Two LED lamps light the ground ahead of a rescue robot, and this piece holds them against the flat front of a metal block 146 mm wide and 38 mm high. Measured from the block's middle, 18 mm above its lower edge, the lamps sit at x = ±27 mm and the block has M5 threads, 9 mm deep, at x = ±62 mm; each lamp is a 26 mm cylinder, 15 mm long, with a 29 mm flange 3 mm thick at its back, where the lead leaves into the block. Rubble knocks against it, and a single one is made each year.

The lamps have no threads, so the bar traps them by their flanges. Two recesses in its back, 29.4 mm wide and 3 mm deep, take the flanges, and the block closes them from behind. The bodies pass through 26.4 mm holes. At 14 mm thick, the bar leaves the lamp fronts only 1 mm proud.

For one piece, sintered PA12 needs no tool and gives recesses from both sides in one go. It is also tough enough for knocks. The outline follows the lamps with a 16 mm radius and narrows to 10.5 mm round the screws, 145 × 32 mm in all. That leaves a thin wall, 1.3 mm, round each flange, but the block backs it.

The screw heads sink into 13 mm counterbores 6 mm deep, which also take a washer, and 8 mm of nylon stays under them. A 1 mm chamfer runs round the front.

CAD program (OpenSCAD, mm):

```openscad
// Lamp bar.

$fn = 96;

eps = 0.01;
screw_clear = 5.5; // M5 clearance hole, ISO 273
lamp_x = 27;
lamp_d = 26;
lamp_bar_t = 14;
lamp_screw_x = 62;
lamp_sink = 6;
edge_chamfer = 1;

// A convex outline raised to the bar's thickness, its top edge chamfered.
module chamfered_plate() {
    hull() {
        linear_extrude(lamp_bar_t - edge_chamfer) children();
        linear_extrude(lamp_bar_t) offset(delta = -edge_chamfer) children();
    }
}

// The face inside a loop round two circles, at x = 0 and x = c.
module loop_face(r1, r2, c) {
    hull() {
        circle(r1);
        translate([c, 0]) circle(r2);
    }
}

// A pair of holes at x = -x and x = x, from z = bottom to z = top.
module drilled(x, d, bottom, top) {
    for (side = [-1, 1])
        translate([side * x, 0, bottom])
            cylinder(d = d, h = top - bottom);
}

module lamp_bar() {
    difference() {
        union() {
            for (turn = [0, 180])
                rotate([0, 0, turn])
                    chamfered_plate()
                        translate([lamp_x, 0])
                            loop_face(16, 10.5, lamp_screw_x - lamp_x);
            chamfered_plate()
                square([2 * lamp_x, 30], center = true);
        }
        drilled(lamp_x, lamp_d + 0.4, -eps, lamp_bar_t + eps);
        drilled(lamp_x, lamp_d + 3.4, -eps, 3); // the lamps' flanges
        drilled(lamp_screw_x, screw_clear, -eps, lamp_bar_t + eps);
        drilled(lamp_screw_x, 13, lamp_bar_t - lamp_sink, lamp_bar_t + eps);
    }
}

lamp_bar();
```
